Inside a mobile robot's chassis, a navigation computer and a motor driver sit above the battery. Design what carries them. Datum: midway between two upright steel walls 146 mm apart, at the level of the rests; y runs to the rear.

- Each wall has three rests, which reach 5.5 mm inward, at y = -140, 0 and 140, and 4.5 mm holes for M4 screws at y = ±100, 14 mm up.
- Computer: 110 x 100 mm, 0.45 kg, centred at y = -100; four M4 threads in its underside on 90 x 80.
- Driver: 130 x 97 mm, 0.43 kg, centred at y = 105; four M4 threads on 110 x 77.
- The battery's clamps end 2.9 mm below the rests. A deck lies 57 mm above them.
- It must slide in from the rear with both units fitted, and be fixed from outside the walls.
- One per robot, 100 a year.

The units weigh 0.88 kg and the tray itself 0.6 kg. Only about 1.5 kg rests on six points, so 1.5 mm DC01 sheet is enough, laser-cut and bent into a channel. The channel is 145 mm wide, which leaves 0.5 mm at each wall for sliding in and for the scatter of the bends.

Its rims stand 22 mm high. They stiffen the 320 mm length and carry four clinched M4 nuts level with the wall holes, so the screws go in from outside and nobody has to reach between the walls. Towards each end the rims slope down to 8 mm.

The units are screwed from below through 4.5 mm holes before the tray goes in. The screws have low button heads, 2.2 mm high, which clear the battery's clamps. Between the units the floor has a window of 100 x 70 mm.

CAD program (build123d, mm):

```python
"""Board tray. z = 0 is the ground, 134 mm below the brief's datum; x and y start at the datum."""

from build123d import *

SHEET_T = 2.5
THIN_T = 1.5
CHEEK_X = 73
CHEEK_OUT = CHEEK_X + SHEET_T
SHELF_Z = 134
SHELF_HALF_L = 160
SHELF_PLAY = 0.5
CLEARANCE = {3: 3.4, 4: 4.5, 5: 5.5, 6: 6.6, 8: 9}
CLINCH = {4: (5.4, 7.9, 2), 5: (6.4, 8.7, 2), 6: (8.7, 11, 4)}  # shank, body, height
SIDES = (1, -1)  # left, right
UP = (0, 0, 1)
DOWN = (0, 0, -1)
LEFT = (1, 0, 0)
HANGING = (Align.CENTER, Align.CENTER, Align.MAX)


def spot(point, way=UP, across=None):
    """A place at point whose z runs along way, and whose x runs across."""
    return Plane(origin=point, x_dir=across, z_dir=way).location


def sunk(places, depth):
    return [at * Pos(0, 0, -depth) for at in places]


def grid(place, across, along):
    return [place * Pos(u * across / 2, v * along / 2, 0) for u in SIDES for v in SIDES]


def on(frames, places):
    return [frame * at for frame in frames for at in places]


def drill(places, d, depth):
    """Holes into the piece that is being built, along -z of each place."""
    with Locations(*places):
        Cylinder(d / 2, depth, align=HANGING, mode=Mode.SUBTRACT)


def outline(*corners):
    """A polygon; a corner with a third number is rounded by that radius."""
    points = [corner[:2] for corner in corners]
    if sum(a[0] * b[1] - a[1] * b[0] for a, b in zip(points, points[1:] + points[:1])) < 0:
        points.reverse()
    with BuildSketch() as shape:
        Polygon(*points, align=None)
        for x, y, radius in (corner for corner in corners if len(corner) > 2):
            fillet(shape.vertices().sort_by_distance((x, y, 0))[0], radius)
    return shape.sketch


def mirrored(*half):
    """The corners of a half outline, and their images across x = 0."""
    return [*half, *((-x, *rest) for x, *rest in reversed(half))]


def strip(t, r, *points):
    """Section of bent sheet: one face runs through the points, the sheet lies t to its left, and r is the inside radius."""
    points = [Vector(*p) for p in points]
    ways = [(b - a).normalized() for a, b in zip(points, points[1:])]
    lefts = [Vector(-w.Y, w.X) for w in ways]
    near, far = [tuple(points[0])[:2]], [tuple(points[0] + lefts[0] * t)[:2]]
    for k, p in enumerate(points[1:-1]):
        inward = ways[k].cross(ways[k + 1]).Z > 0
        q = p + (lefts[k] + lefts[k + 1]) * (t / (1 + lefts[k].dot(lefts[k + 1])))
        near.append((p.X, p.Y, r + t if inward else r))
        far.append((q.X, q.Y, r if inward else r + t))
    return outline(*near, tuple(points[-1])[:2], tuple(points[-1] + lefts[-1] * t)[:2], *reversed(far))


def pad(plane, sketch, start, end, mode=Mode.ADD):
    """Extrudes a sketch that lies on plane, from start to end along the plane's normal."""
    extrude(plane.offset(start) * sketch, end - start, dir=plane.z_dir, mode=mode)


def rounded(width, height, radius, x=0, y=0):
    with BuildSketch() as shape, Locations((x, y)):
        RectangleRounded(width, height, radius)
    return shape.sketch


SIDE_VIEW = Plane.YZ  # sketches in (y, z), extruded along +x
FRONT_VIEW = Plane.XZ  # sketches in (x, z), extruded along -y
HOME = Location()
HALF_TURN = [HOME, Rot(0, 0, 180)]
CHEEK_SHELF_HOLES = [spot((CHEEK_OUT, s * 100, SHELF_Z + 14), LEFT) for s in SIDES]


def both(places):
    return on(HALF_TURN, places)


NAVIGATOR, NAVIGATOR_SIZE = Pos(0, -100, SHELF_Z + THIN_T), (110, 100, 35)
DRIVER, DRIVER_SIZE = Pos(0, 105, SHELF_Z + THIN_T), (130, 97, 31)


def underside_holes(size, wall):
    """The four screws that hold a boxed unit on a sheet."""
    return grid(spot((0, 0, -wall), DOWN, LEFT), size[0] - 20, size[1] - 20)


with BuildPart() as tray:
    side, rim = CHEEK_X - SHELF_PLAY, SHELF_Z + 22
    pad(FRONT_VIEW, strip(THIN_T, THIN_T, (-side, rim), (-side, SHELF_Z), (side, SHELF_Z), (side, rim)), -SHELF_HALF_L, SHELF_HALF_L)
    pad(SIDE_VIEW, outline(*mirrored((SHELF_HALF_L, SHELF_Z), (SHELF_HALF_L, SHELF_Z + 8, 3), (SHELF_HALF_L - 25, rim, 5))), -side, side, Mode.INTERSECT)
    pad(Plane.XY, rounded(100, 70, 10), SHELF_Z, SHELF_Z + THIN_T, Mode.SUBTRACT)
    for at, size in ((NAVIGATOR, NAVIGATOR_SIZE), (DRIVER, DRIVER_SIZE)):
        drill([at * hole for hole in underside_holes(size, THIN_T)], CLEARANCE[4], THIN_T)
    drill(sunk(both(CHEEK_SHELF_HOLES), SHEET_T + SHELF_PLAY), CLINCH[4][0], THIN_T)

result = tray.part
```
